We need the front bracket of a 60 mm stepper, 30,000 a year. It carries the front bearing and bolts the motor to the machine. Datum: the face on the stator stack, and the axis.

- The machine's plate lies at 11 mm, with a 36 mm hole and M4 screws on a 50 mm square. Their heads may sit behind the bracket's corners.
- The bearing is 22 x 7 mm, its outer end at 9 mm. It takes 130 N radially and 40 N outward; only its outer ring may touch.
- The stack's bore is 35 mm, honed, and formed by ten evenly spaced poles, the first on +x. The air gap is 0.07 mm, so the bearing must be true to that bore. The rotor starts 2 mm inside it.
- Coil ends and insulation fill radii 18.8 to 27 mm, up to 5.6 mm high.
- M3 pan-head screws at (±26.3, ±15.5) clamp the motor and must not stand proud.
- The 8 mm shaft passes through. The stack is 59.5 mm across flats.

The air gap rules this piece: the bearing has to be centred on the stator's bore, not on the outside of the stack. Ten ribs run out from the bearing boss, and their turned tips form a 34.97 mm spigot that enters the bore by 1 mm, leaving 1 mm to the rotor. Spigot, stack face and bearing seat come from one chucking.

A shape with ribs, a deep ring-shaped room and scooped corners suits die casting in A380, drafted 1.2° outside and 2° inside, with 0.5 mm left where it is turned. The room is 7.5 mm deep, 1.9 mm more than the insulation needs.

The flange is 60 mm square and 7 mm thick, with R6 scoops behind it for the M4 heads. The pilot is 35.98 mm across and 1.5 mm high, and a shallow groove round it lets the face seat flat. The seat's floor is relieved inside 17 mm, so it bears on the outer ring only. Counterbores 2.7 mm deep sink the M3 heads.

The model, in FreeCAD:

```python
"""Front bracket."""

import math
import FreeCAD as App
import Part
from FreeCAD import Vector

FLANGE = 60
FLANGE_T = 7
FLANGE_R = 4
MOUNT_PITCH = 50
MOUNT_D = 4.5
PILOT_D = 36
PILOT_PLAY = 0.02
PILOT_H = 1.5
RELIEF_W = 2.5  # shallow groove round the pilot, so that the face seats flat
RELIEF_DEEP = 0.3
REAR_H = 16.5
FRONT_H = 11  # from the stack's face to the mounting face
SCOOP_R = 6  # room for a mounting screw's head in each corner
EDGE_R = 2
DRAFT_OUT = 1.2
BODY = FLANGE - 2 * FRONT_H * math.tan(math.radians(DRAFT_OUT))  # across the stack
TIE_X, TIE_Y = 26.3, 15.5
TIE_HOLE = 3.4
TIE_SINK_D = 6
TIE_SINK = 2.7
CHAMFER = 0.3
STOCK = 0.5  # left on the castings where they are turned
DRAFT_IN = 2
ROOM_R = 27.6
ROOM_ARM_W, ROOM_ARM_L = 32.6, 55  # the room runs on into the two arms that have no tie screws
ROOM_CORNER_R = 2
ROOM_FILLET = 1
FRONT_ROOM = 7.5
BOSS_D = 27.5
RIB_L, RIB_W, RIB_ROOT_R = 17.9, 3, 1.6  # one rib faces each pole; their turned tips are the spigot
SPIGOT_H = 1
SPIGOT_PLAY = 0.03
SPIGOT_RELIEF = 0.3
MOUTH_D, MOUTH_L = 23, 1  # leads the bearing into its seat, which guides it through the whole boss
RING_CLEAR_D = 17  # the seat's floor bears on the outer ring only
RING_CLEAR = 0.5
SHAFT_HOLE = 9
BORE = 35
POLES = 10
BEARING_D = 22
FRONT_SEAT = 9  # depth of the seat's floor


def slope(angle):
    return math.tan(math.radians(angle))


def polar(radius, angle):
    return radius * math.cos(math.radians(angle)), radius * math.sin(math.radians(angle))


def turned(point, angle):
    x, y = polar(point[0], angle)
    u, v = polar(point[1], angle + 90)
    return x + u, y + v


def four(x, y):
    return [(x, y), (-x, y), (-x, -y), (x, -y)]


def repeated(arcs, count):
    """The arcs, repeated evenly round the Z axis."""
    angles = [i * 360 / count for i in range(count)]
    return [(*turned((x, y), a), r, start + a, end + a) for a in angles for x, y, r, start, end in arcs]


def outline(arcs, grow, z):
    """A closed wire of arcs (x, y, radius, start, end) joined by lines, offset outward by grow.

    Hollow arcs run clockwise. A radius of 0 is a sharp corner between the two normals.
    """
    runs = []
    for x, y, r, start, end in arcs:
        middle = (start + end) / 2
        if r == 0:
            offsets = [polar(grow / math.cos(math.radians((end - start) / 2)), middle)]
        else:
            radius = r + grow if end > start else r - grow
            offsets = [polar(radius, a) for a in (start, middle, end)]
        runs.append([Vector(x + u, y + v, z) for u, v in offsets])
    edges = []
    for run, following in zip(runs, runs[1:] + runs[:1]):
        if len(run) == 3:
            edges.append(Part.Arc(*run).toShape())
        if run[-1].distanceToPoint(following[0]) > 1e-5:
            edges.append(Part.LineSegment(run[-1], following[0]).toShape())
    return Part.Wire(edges)


def drafted(arcs, z0, z1, angle, true_at):
    """The outline drawn out from z0 to z1. It has its own size at true_at, and narrows upward by the angle."""
    return Part.makeLoft([outline(arcs, (true_at - z) * slope(angle), z) for z in (z0, z1)], True, True)


def top_edges(shape, z):
    return [e for e in shape.Edges if e.BoundBox.ZMin > z - 0.01]


MOUNT_HOLES = four(MOUNT_PITCH / 2, MOUNT_PITCH / 2)
TIE_HOLES = four(TIE_X, TIE_Y)
ARM = MOUNT_PITCH / 2 - SCOOP_R
BODY_OUTLINE = repeated([
    (BODY / 2 - EDGE_R, ARM - EDGE_R, EDGE_R, 0, 90),
    (ARM + SCOOP_R, ARM + SCOOP_R, SCOOP_R, 270, 180),
    (ARM - EDGE_R, BODY / 2 - EDGE_R, EDGE_R, 0, 90),
], 4)
FLANGE_OUTLINE = repeated([(FLANGE / 2 - FLANGE_R, FLANGE / 2 - FLANGE_R, FLANGE_R, 0, 90)], 4)
boss_top = -SPIGOT_H - STOCK


def bracket_room(depth):
    """The room for the coil ends, round the bearing boss and its ten ribs."""
    x = ROOM_ARM_W / 2 + ROOM_CORNER_R
    y = math.sqrt((ROOM_R + ROOM_CORNER_R) ** 2 - x ** 2)
    lean = math.degrees(math.atan2(y, x))
    corner_x, corner_y = ROOM_ARM_W / 2 - ROOM_CORNER_R, ROOM_ARM_L / 2 - ROOM_CORNER_R
    wall = repeated([
        (0, 0, ROOM_R, -lean, lean),
        (x, y, ROOM_CORNER_R, 180 + lean, 180),
        (corner_x, corner_y, ROOM_CORNER_R, 0, 90),
        (-corner_x, corner_y, ROOM_CORNER_R, 90, 180),
        (-x, y, ROOM_CORNER_R, 0, -lean),
    ], 2)

    y = RIB_W / 2 + RIB_ROOT_R
    x = math.sqrt((BOSS_D / 2 + RIB_ROOT_R) ** 2 - y ** 2)
    lean = math.degrees(math.atan2(y, x))
    boss = repeated([
        (x, -y, RIB_ROOT_R, 180 - lean, 90),
        (RIB_L, -RIB_W / 2, 0, -90, 0),
        (RIB_L, RIB_W / 2, 0, 0, 90),
        (x, y, RIB_ROOT_R, 270, 180 + lean),
        (0, 0, BOSS_D / 2, lean, 360 / POLES - lean),
    ], POLES)

    ribbed_boss = drafted(boss, boss_top - 2, depth + 1, -DRAFT_IN, boss_top)
    room = drafted(wall, boss_top - 1, depth, DRAFT_IN, 0).cut(ribbed_boss)
    return room.makeFillet(ROOM_FILLET, top_edges(room, depth))


def stack_side_cut(seat, recess_d, recess):
    """What one chucking takes off: the face, the spigot that centres the bracket in the stator's bore, and the bearing seat."""
    spigot = (BORE - SPIGOT_PLAY) / 2
    outside, between = -SPIGOT_H - 2 * STOCK, (RIB_L + ROOM_R) / 2
    corners = [
        (0, outside), (FLANGE, outside), (FLANGE, 0), (between, 0), (between, SPIGOT_RELIEF),
        (spigot, SPIGOT_RELIEF), (spigot, CHAMFER - SPIGOT_H), (spigot - CHAMFER, -SPIGOT_H),
        (MOUTH_D / 2, -SPIGOT_H), (BEARING_D / 2, MOUTH_L - SPIGOT_H), (BEARING_D / 2, seat),
        (recess_d / 2, seat), (recess_d / 2, seat + recess),
        (SHAFT_HOLE / 2, seat + recess), (SHAFT_HOLE / 2, REAR_H), (0, REAR_H), (0, outside),
    ]
    profile = Part.Face(Part.makePolygon([Vector(r, 0, z) for r, z in corners]))
    return profile.revolve(Vector(0, 0, 0), Vector(0, 0, 1), 360)


under = FRONT_H - FLANGE_T
pilot = (PILOT_D - PILOT_PLAY) / 2
nose = FRONT_H + PILOT_H
groove = FRONT_H - RELIEF_DEEP

body = drafted(BODY_OUTLINE, boss_top, under, -DRAFT_OUT, 0)
flange = drafted(FLANGE_OUTLINE, under, FRONT_H, -DRAFT_OUT, FRONT_H)
flange = flange.makeChamfer(CHAMFER, top_edges(flange, FRONT_H))
bracket = body.fuse(flange).removeSplitter()
bracket = bracket.cut(bracket_room(FRONT_ROOM))

# The pilot stands in its relief groove
bracket = bracket.cut(Part.makeCylinder(pilot + RELIEF_W, RELIEF_DEEP + 1, Vector(0, 0, groove)))
pilot_disc = Part.makeCylinder(pilot, nose - groove, Vector(0, 0, groove))
pilot_disc = pilot_disc.makeChamfer(CHAMFER, top_edges(pilot_disc, nose))
bracket = bracket.fuse(pilot_disc).removeSplitter()

bracket = bracket.cut(stack_side_cut(FRONT_SEAT, RING_CLEAR_D, RING_CLEAR))

for x, y in MOUNT_HOLES:
    hole = Part.makeCylinder(MOUNT_D / 2, FRONT_H + 2, Vector(x, y, -1))
    sink = Part.makeCone(MOUNT_D / 2, MOUNT_D / 2 + CHAMFER, CHAMFER, Vector(x, y, FRONT_H - CHAMFER))
    bracket = bracket.cut(hole).cut(sink)
for x, y in TIE_HOLES:
    hole = Part.makeCylinder(TIE_HOLE / 2, FRONT_H + 2, Vector(x, y, -1))
    sink = Part.makeCylinder(TIE_SINK_D / 2, TIE_SINK + 1, Vector(x, y, FRONT_H - TIE_SINK))
    bracket = bracket.cut(hole).cut(sink)

result = bracket.removeSplitter()
Part.show(result)
```
